Seven of these form the floor of the open bay under a lounger's backrest, and their edges are the rack in which the backrest's prop catches; 2,100 are needed a year, for use outdoors. They stand at 78 mm pitch with at least 20 mm clear between them for the prop's foot, which pushes on an edge with up to 1,500 N toward the head and up to 1,500 N down, spread over the slat's middle 618 mm. Each spans 734 mm between side rails 58 mm wide, and rests at the level of the rails' underside on supports no more than 490 mm apart; the folded prop comes down to 13 mm above that level, and the folded backrest lies on one of the seven through two bumpers, whose undersides are 12 mm above it.

Height is the tight limit: 13 mm is free under the prop and 12 under the bumpers, so the slat is 12 mm thick. Its width of 56 mm leaves a 22 mm gap at the given pitch, and gives depth in the direction of the thrust. There the stress is 1,500 x (734 / 4 - 618 / 8) / 6,272 = 25 MPa. Between the supports the downward load adds at most about 54, and teak breaks at about 95.

Teak stands the weather. Planed stock is sawn to length and its ends are routed, with one section for all seven. The 2 mm eased edges let the prop's foot slide in without splintering them.

The tenons are 48 x 7 x 16 mm, with round ends for a routed mortise. They sit 2 mm above the middle of the slat, so that 4.5 mm of side rail is left below them instead of 2.5.

CAD program (CadQuery, mm):

```python
"""Bay slat. The origin is at its middle, 6 mm above the side rails' underside; z is up."""

import cadquery as cq

EASE = 2
WIDTH = 850
RAIL_W = 58
INNER_W = WIDTH - 2 * RAIL_W
BAY_SLAT_W = 56
BAY_SLAT_T = 12
BAY_TENON = (48, 7, 16, 0, 2)  # w, t, length, y, z


def planed(start, end, w, t, z=0):
    """A planed length along x, with eased edges."""
    return (
        cq.Workplane("YZ", origin=(start, 0, z))
        .rect(w, t)
        .extrude(end - start)
        .edges("|X")
        .fillet(EASE)
    )


span = INNER_W
w = BAY_SLAT_W
t = BAY_SLAT_T
tenon_w, tenon_t, tenon_length, tenon_y, tenon_z = BAY_TENON

tenon = (
    cq.Workplane("YZ")
    .center(tenon_y, tenon_z)
    .slot2D(tenon_w, tenon_t)
    .extrude(span / 2 + tenon_length, both=True)
)
member = planed(-span / 2, span / 2, w, t).union(tenon)

result = member
```
